Wound on an insulated ring core, this is the mains side of a 100 VA transformer: 230 V, 50 Hz, 0.49 A, continuous, in a class B unit. The insulated core spans radii 23.45 to 42.55 mm and is 33.8 mm high, with 492 mm² of grain-oriented steel inside. The build may reach 3.2 mm in the hole and 1.8 mm at the rim. Take distances counter-clockwise from the mains exit, at 46 mm radius, and heights from the middle plane. A 24 mm high insulating pad covers the rim from 13.5 to 51 mm. The two ends must reach solder joints on it at 39 mm, at heights +6.8 and -6.6 mm, each with 20 mm of slack wire. A flat thermal fuse, 7.5 × 8.3 mm, beds on the winding at 18.5 mm, height -4 mm, in a notch of that pad. Build 20,000 a year.

At 1.64 T the core gives 0.179 V a turn, so 230 V takes 1,285 turns. Enamelled copper of 0.425 mm has 0.142 mm² and runs at 3.45 A/mm². A shuttle winder lays it to and fro round the ring. The turns crowd into five layers in the hole and spread to three at the rim, which gives builds of 2.9 and 1.6 mm.

The first and last turns have the full mains voltage between them. I keep a gap of about 6° there, 5 mm at the rim, centred at 33 mm so that the pad covers it.

The start leaves the rim at height -13 mm and the finish at +13 mm, just past the pad's edges. Each then goes straight onto the pad, to 10.5 mm from the middle plane, and only there turns along the rim, runs beyond the joints to 49 mm and turns back. That loop gives the slack for soldering and keeps a pull off the fine wire. The start has to cross the gap and then the last turns. On a slant from its exit to the loop it would still be at -12.2 mm, below the pad's edge, when it has crossed the gap, and from 35.5 to about 37 mm it could press on the last turns with the full mains voltage across enamel alone. Led up at 29.5 mm, it has the pad under it all the way across. The fuse gets a shallow flat seat, so its whole face touches the winding.

The part in build123d (millimetres):

```python
"""Primary. Wound to and fro, with a gap all round between first and last turn; the start goes to the fuse, the finish to the blue lead."""

from functools import cache
from math import degrees
from build123d import *

PRIMARY_WIRE = 0.425
CORE_OD = 82
CORE_ID = 50
CORE_H = 32
CAP_WALL = 0.9
CAPPED = 1.55  # what the caps add to each wall of the core, with play and draft
EYE, RIM = CORE_ID / 2 - CAPPED, CORE_OD / 2 + CAPPED
BARE, PRIMARY = (0, 0), (2.9, 1.6)  # five layers in the hole and three at the rim, packed to 61%
ARCH, CORNER = 1.25, 1.5  # wire and film arch over the outer corners: height and radius, for each mm of build
MAINS_AT = 86.5  # the exit's angle from +x
FUSE_L, FUSE_W, FUSE_T, FUSE_S, FUSE_Z = 7.5, 8.3, 3.4, 18.5, -4
FUSE_PITCH = 5.2
FUSE_BED = 0.15
JOINT_S = 39
JOINT_PITCH = 3.6
LOOP_S, TAIL_Z, TAIL_BEND = 49, 10.5, 1.2  # the tails turn back in slack loops
GAP_S, GAP_W = 33, 5  # between the primary's first and last turn
GAP_WEB = (0.3, 0.3)  # no turns, only a skin across the foot of that gap, which keeps the drawn shell a ring
PAD_H = 24
PAD_T = 0.3
SLEEVE_T = 3.1
SLEEVE_Z = 5
PAD_R = RIM + PRIMARY[1]
MAINS_R = PAD_R + PAD_T + SLEEVE_T / 2
FUSE_R = PAD_R - FUSE_BED + FUSE_T / 2
BLUE_Z = SLEEVE_Z + JOINT_PITCH / 2
START_Z = FUSE_Z - FUSE_PITCH / 2


def arc(length):
    return degrees(length / MAINS_R)


def on_rim(s, z=0, radius=MAINS_R):
    """A frame that touches the ring at s and z: x runs counter-clockwise, y up, z outward."""
    return Rot(0, 0, MAINS_AT + arc(s)) * Plane.YZ.offset(radius).location * Pos(0, z)


def section(hole, rim, rise=0):
    """The ring's radial section at a build: crowned toward the hole, all corners round."""
    r0, h0 = EYE - hole, CORE_H / 2 + CAP_WALL + hole + rise
    r1, h1 = RIM + rim, CORE_H / 2 + CAP_WALL + ARCH * rim + rise
    with BuildSketch(Plane.XZ) as outline:
        Polygon((r0, -h0), (r1, -h1), (r1, h1), (r0, h0), align=None)
        fillet(outline.vertices().group_by(Axis.X)[0], CAP_WALL + hole)
        fillet(outline.vertices().group_by(Axis.X)[-1], CAP_WALL + CORNER * rim)
    return outline.sketch


@cache
def ring(build):
    """All that lies within a layer's outer face."""
    with BuildPart() as solid:
        revolve(section(*build), Axis.Z)
    return solid.part


def rim_wire(d, *corners):
    """A wire bent along the rim, through corners (s, z, radius)."""
    with BuildLine() as flat:
        FilletPolyline(corners, radius=TAIL_BEND)
    steps = round(1.5 * flat.wire().length)
    marks = [k / steps for k in range(steps + 1)]
    path = Edge.make_spline([on_rim(*(flat.wire() @ t)).position for t in marks])
    with BuildPart() as wire:
        for t in marks:
            with BuildSketch(Plane(path @ t, z_dir=path % t)):
                Circle(d / 2)
        loft()
    return wire.part


def loop_to_joint(z_out, z_joint):
    """Corners of a slack loop that passes the joints, and turns back into one of them."""
    return (LOOP_S, z_out, MAINS_R), (LOOP_S, z_joint, MAINS_R), (JOINT_S, z_joint, MAINS_R)


def fuse_case():
    with BuildPart() as case:
        with Locations(on_rim(FUSE_S, FUSE_Z, FUSE_R)):
            Box(FUSE_L, FUSE_W, FUSE_T)
    return case.part


# A winding is drawn as the shell that its enamelled turns fill
with BuildPart() as primary:
    add(ring(GAP_WEB))
    split(bisect_by=Plane.XY.offset(-PAD_H / 2), keep=Keep.BOTTOM)
    revolve(section(*PRIMARY).rotate(Axis.Z, MAINS_AT + arc(GAP_S + GAP_W / 2)), Axis.Z, 360 - arc(GAP_W))
    add([ring(BARE), fuse_case()], mode=Mode.SUBTRACT)
    for side, joint_z in ((-1, START_Z), (1, BLUE_Z)):
        s, z = GAP_S + side * (GAP_W / 2 + 1), side * (PAD_H / 2 + 1)
        # Straight onto the pad first: the start then crosses the last turns, at full mains voltage
        add(rim_wire(PRIMARY_WIRE, (s, z, PAD_R - 1), (s, z, MAINS_R - 0.5), (s, side * TAIL_Z, MAINS_R), *loop_to_joint(side * TAIL_Z, joint_z)))

result = primary.part
```
